- This piece joins the back of a training glove to the index finger's sleeve, over the finger's first bone.
- Datum: the finger's centre line at the knuckle seam, with X along the finger and Y to its left, toward the thumb.
- Knuckle seam: from Y 12.5 to -13.4, on a glove edge that stands 3.5° off square to the finger, its left end further forward.
- Sleeve seam: 22.5 mm wide, square to the finger at X 30, its middle at Y -1.5.
- On the right it should fill the web toward the middle finger, which reaches out to Y -15.4 at X 21.
- The knuckle bends from 30° up to 90° down, thousands of times a month. The finger's underside stays bare.
- Sweat and washing. We need 20,000 a year.

Between two nearly straight seams there is nothing to form, so this is a flat strip of faced neoprene, 1.5 mm thick, cut on a steel-rule die. The cloth is soft enough to fold at the knuckle seam through the whole 120°. It must stretch as well: the wearer's joint lies some 10 mm under it, so a bend of 90° lengthens the way over the knuckle by 10 × π/2 = 16 mm, about half of the strip's length. The neoprene's facing must therefore be a knit that gives that much along the finger; a plain woven one would hold the finger back.

The knuckle edge is cut on the glove's 3.5° slant, which puts its left corner about 0.8 mm ahead of the datum and its right corner as far behind. The strip then points along the finger without a pucker in the seam.

The left edge runs straight from Y 12.5 to 9.75. The right edge flares to Y -15.4 at X 21 to cover the web, then comes back through a 6 mm radius to the sleeve's corner at Y -12.75. A sharp inner corner there would be where the cloth starts to tear.

CAD program (FreeCAD, mm):

```python
"""Index root."""

import math
import FreeCAD as App
import Part
from FreeCAD import Vector

SWINGS = {"finger": (94, 5, 222), "thumb": (112, 57, 185)}
WINDOW_STEP = 4.5  # only fills a place in the table below, from which this strip takes just the second entry, the finger's slant in degrees
FINGERS = {
    "index": ((-35.5, 54.5), -3.5, "long", 0, 90, -68),
    "middle": ((-9, 56.5), 8, "long", WINDOW_STEP, 89, -56.5),
    "ring": ((14.5, 55.5), 16.5, "long", 0, SWINGS["finger"][0], -58),
    "little": ((43, 51.5), 29.5, "little", 0, 89, -73),
}
FABRIC_T = 1.5
SLEEVE_W = 22.5
ROOTS = {  # length, sideways offset of the sleeve, and the corners of the left and right edges, root first
    "index": (30, 1.5, [(0, -12.5)], [(0, 13.4), (21, 15.4)]),
    "middle": (43, 1.3, [(0, -13), (23, -15.3)], [(0, 11.8), (21, 13.4)]),
    "ring": (34, 1.7, [(0, -11.4), (20, -13)], [(0, 13.6), (16, 15.3)]),
    "little": (21, 3.5, [(0, -13), (11, -14.6)], [(0, 10)]),
}


def outline(*corners):
    """A polygon; a corner's third number is its radius."""
    area = sum(a[0] * b[1] - a[1] * b[0] for a, b in zip(corners, corners[1:] + corners[:1]))
    corners = corners if area > 0 else corners[::-1]
    points = [Vector(c[0], c[1], 0) for c in corners]
    bends = []  # the points where each corner starts, peaks and ends
    for i, c in enumerate(corners):
        p = points[i]
        if len(c) == 3:
            r = c[2]
            u = (points[i - 1] - p).normalize()
            v = (points[(i + 1) % len(points)] - p).normalize()
            half = u.getAngle(v) / 2
            reach = r / math.tan(half)
            middle = p + (u + v).normalize() * (r / math.sin(half) - r)
            bends.append((p + u * reach, middle, p + v * reach))
        else:
            bends.append((p,))
    edges = []
    for bend, following in zip(bends, bends[1:] + bends[:1]):
        if len(bend) == 3:
            edges.append(Part.Arc(*bend).toShape())
        edges.append(Part.LineSegment(bend[-1], following[0]).toShape())
    return Part.Face(Part.Wire(edges))


def root_corners(name):
    """The strip from the knuckle to the sleeve. It flares into the webs; +Y is its left."""
    length, shift, left, right = ROOTS[name]
    skew = math.tan(math.radians(FINGERS[name][1]))
    edges = []
    for way, edge in ((-1, left), (1, right)):
        side = shift + way * SLEEVE_W / 2
        corners = [(edge[0][1] * skew, edge[0][1])]
        if len(edge) > 1:
            x, z = edge[1]
            corners += [(x, z), (x + 2.5, side + 0.15 * (z - side), 6)]
        edges.append(corners + [(length, side)])
    return [(c[0], -c[1], *c[2:]) for c in edges[0] + edges[1][::-1]]


name = "index"

strip = outline(*root_corners(name)).extrude(Vector(0, 0, FABRIC_T))

result = strip
Part.show(result)
```
